The front of a pocket knife's handle needs a hard cover on its lower side, where the blade's pivot pin ends. Measure from the front corner on the blade's side: x to the butt, y to the back, height from the brass side plate beneath.

- Sits on the plate and follows its outline: blade's side through (0, 0), (20, 1.2), (45, 2.1); back through (0, 14.3), (30, 16.9), (60, 20.5).
- Ends square at x = 31.5 mm against a domed wooden cover, which continues its surface.
- Holds one end of the 3 mm nickel silver pivot pin at (4.5, 6.3). The pin is peened on the outside and must vanish when polished.
- Half of a 730 N pivot load, 365 N, acts along the handle.
- Height at most 5 mm; nothing sharp towards the pocket.
- No visible fastener; sweat and damp; can be polished again.
- 300 a year, without dies.

Nickel silver matches the pin, so the peened head disappears in the polish, and it takes soft solder on brass. A flat blank is soldered to the plate first. Outline, top and pivot hole are then machined with the plate, so the blank needn't be placed exactly.

The hole is 3.05 mm, with a 60° countersink for a 4.2 mm head. Below the countersink more than 2 mm of plain hole remains, so the bearing stress stays under 365 / (3 × 2) = 61 MPa even without help from the plate.

The top is crowned across, 4.2 mm high from x = 11 mm to the wooden cover, with side walls of about 1.7 mm there. A cross hollow dips to 3.3 mm near the pivot. The front face is only 0.9 mm high; above it a 41° bevel, blended with a 1.5 mm radius, takes away the tall square edge that would catch in a pocket.

The model, in FreeCAD:

```python
"""Lower bolster. x and y are the brief's; the plate's face is z = 0 and height from it runs toward -Z."""

import FreeCAD as App
import Part
from FreeCAD import Vector
from math import radians, tan

BUTT_X, BUTT_Y, BUTT_R = 81, 10.9, 10.5
FRONT_W, CORNER_R = 14.3, 0.5
EDGE_SIDE = [(0, 0), (20, 1.2), (45, 2.1), (63, 1.4), (BUTT_X, BUTT_Y - BUTT_R)]
BACK = [(0, FRONT_W), (30, 16.9), (60, 20.5), (BUTT_X, BUTT_Y + BUTT_R)]
BOLSTER_T = 4.2
SCALE_T = 4.5
BOLSTER_L = 31.5
LIP, LIP_ANGLE, LIP_BLEND = 0.9, 41, 1.5  # the bolster's front face, the bevel above it, and its blend into the crown
SHOULDER = (11, 1.4, BOLSTER_T, 0.2)
FLUTE = [(0, 0.6, 3.4, 0.9), (3, 0.5, 3.3, 0.9), (6, 0.5, 3.3, 0.9), (7.5, 0.6, 3.4, 0.8), (9.3, 1.1, 3.9, 0.5), SHOULDER]
GRIP = [SHOULDER, (BOLSTER_L, 1.4, BOLSTER_T, 0.2), (47, 1.6, 4.3, 0.4), (63, 1.9, 4.4, 0.6), (BUTT_X, 2.3, SCALE_T, 0.6)]
EDGE_BEVEL, OVERHANG = 1.6, 0.2
FIT = 0.05  # of the drawn wire in every metal piece
PIVOT_AT, PIVOT_HOLE, PIVOT_HEAD = (4.5, 6.3), 3 + FIT, 4.2  # bears 730 N under a cut of 100 N; polished into the bolsters
HEAD_ANGLE = 60
FLARE = tan(radians(HEAD_ANGLE / 2))


def long_edge(points):
    """A long edge of the handle, tangent to the butt."""
    points = [Vector(*p) for p in points]
    chords = [(q - p).Length for p, q in zip(points, points[1:])]
    knots = [sum(chords[:i]) for i in range(len(points))]
    first = (points[1] - points[0]).normalize()

    # a cubic through the points, with a tangent of length 1 at both ends
    poles = list(points)
    poles[0] = points[0] + first * (chords[0] / 3)
    poles[-1] = points[-1] - Vector(1, 0, 0) * (chords[-1] / 3)
    spans = [0] + chords + [0]
    for _ in range(60):
        for i in range(1, len(points) - 1):
            before, a, b, after = spans[i - 1 : i + 3]
            left, right = before + a + b, a + b + after
            own = b * (before + a) / left + a * (b + after) / right
            rest = points[i] * (a + b) - poles[i - 1] * (b * b / left) - poles[i + 1] * (a * a / right)
            poles[i] = rest * (1 / own)

    curve = Part.BSplineCurve()
    mults = [4] + [1] * (len(points) - 2) + [4]
    curve.buildFromPolesMultsKnots([points[0]] + poles + [points[-1]], mults, knots, False, 3)
    return curve


def y_at(points, x):
    curve = long_edge(points)
    low, high = curve.FirstParameter, curve.LastParameter
    for _ in range(50):
        middle = (low + high) / 2
        if curve.value(middle).x < x:
            low = middle
        else:
            high = middle
    return curve.value((low + high) / 2).y


def rounded_edge(points, way):
    """A long edge cut short at the front, the arc of its front corner, and the arc's end on the front."""
    curve = long_edge(points)

    def centre_at(u):
        point, tangent = curve.getD1(u)
        tangent.normalize()
        return point + Vector(-tangent.y, tangent.x, 0) * (way * CORNER_R)

    low, high = curve.FirstParameter, curve.LastParameter / 10
    for _ in range(50):
        middle = (low + high) / 2
        if centre_at(middle).x < CORNER_R:
            low = middle
        else:
            high = middle
    start, centre = curve.value(high), centre_at(high)
    end = Vector(0, centre.y, 0)
    halfway = centre + ((start - centre) + (end - centre)).normalize() * CORNER_R
    trimmed = curve.toShape(high, curve.LastParameter)
    return trimmed, Part.Arc(start, halfway, end).toShape(), end


def outline():
    edge_side, edge_corner, edge_end = rounded_edge(EDGE_SIDE, 1)
    back, back_corner, back_end = rounded_edge(BACK, -1)
    butt = Part.Arc(Vector(*EDGE_SIDE[-1]), Vector(BUTT_X + BUTT_R, BUTT_Y, 0), Vector(*BACK[-1])).toShape()
    front = Part.makeLine(back_end, edge_end)
    return Part.Wire([edge_side, butt, back, back_corner, front, edge_corner])


def bezier(poles):
    curve = Part.BezierCurve()
    curve.setPoles(poles)
    return curve.toShape()


def section(x, wall, crown, roundness):
    """Across a bolster or scale: upright walls, softened bevels and a crown."""
    y0, y1 = y_at(EDGE_SIDE, x) - OVERHANG, y_at(BACK, x) + OVERHANG
    mid = (y0 + y1) / 2
    shoulder = EDGE_BEVEL + 3 * roundness
    start, top, end = Vector(x, y0, wall), Vector(x, mid, crown), Vector(x, y1, wall)
    rise = bezier([start, Vector(x, y0 + EDGE_BEVEL, crown - roundness), Vector(x, y0 + shoulder, crown), top])
    fall = bezier([top, Vector(x, y1 - shoulder, crown), Vector(x, y1 - EDGE_BEVEL, crown - roundness), end])
    walls = Part.makePolygon([end, Vector(x, y1, -1), Vector(x, y0, -1), start])
    return Part.Wire([rise, fall] + walls.Edges)


def cover():
    """Bolster and scale as they are dressed together, flat side on z = 0."""
    flute = Part.makeLoft([section(*row) for row in FLUTE], True, False, False, 8)
    grip = Part.makeLoft([section(*row) for row in GRIP], True, False, False, 8)
    blank = Part.Face(outline()).extrude(Vector(0, 0, SCALE_T + 1))
    bevel = Part.makeBox(100, 100, 20, Vector(-50, -50, 0))
    bevel.Placement = App.Placement(Vector(0, 0, LIP), App.Rotation(Vector(0, 1, 0), -LIP_ANGLE))
    body = flute.fuse(grip).common(blank).cut(bevel)

    normal = bevel.Placement.Rotation.multVec(Vector(0, 0, 1))
    bevel_face = next(
        f for f in body.Faces if isinstance(f.Surface, Part.Plane) and abs(f.Surface.Axis.dot(normal)) > 0.9999
    )
    crown_edge = max(bevel_face.Edges, key=lambda e: e.CenterOfMass.z)
    return body.makeFillet(LIP_BLEND, [crown_edge])


def sink_tip(body):
    """The tip of the pivot's countersink, set a little downhill so that it is evenly deep all round on the dome."""
    axis = Part.makeLine(Vector(*PIVOT_AT, -1), Vector(*PIVOT_AT, SCALE_T + 1))
    vertex = max(axis.common(body).Vertexes, key=lambda v: v.Z)
    top = vertex.Point
    face = min(body.Faces, key=lambda f: f.distToShape(vertex)[0])
    normal = face.normalAt(*face.Surface.parameter(top))
    downhill = Vector(normal.x, normal.y, 0) * (FLARE * PIVOT_HEAD / 2 / normal.z)
    return top + downhill - Vector(0, 0, PIVOT_HEAD / 2 / FLARE)


body = cover()
hole = Part.makeCylinder(PIVOT_HOLE / 2, SCALE_T + 1, Vector(*PIVOT_AT, 0))
countersink = Part.makeCone(0, SCALE_T * FLARE, SCALE_T, sink_tip(body), Vector(0, 0, 1))
scale = Part.makeBox(100, 100, 100, Vector(BOLSTER_L, -50, -50))

bolster = body.cut(scale).cut(hole).cut(countersink)

result = bolster.mirror(Vector(0, 0, 0), Vector(0, 0, 1))
Part.show(result)
```
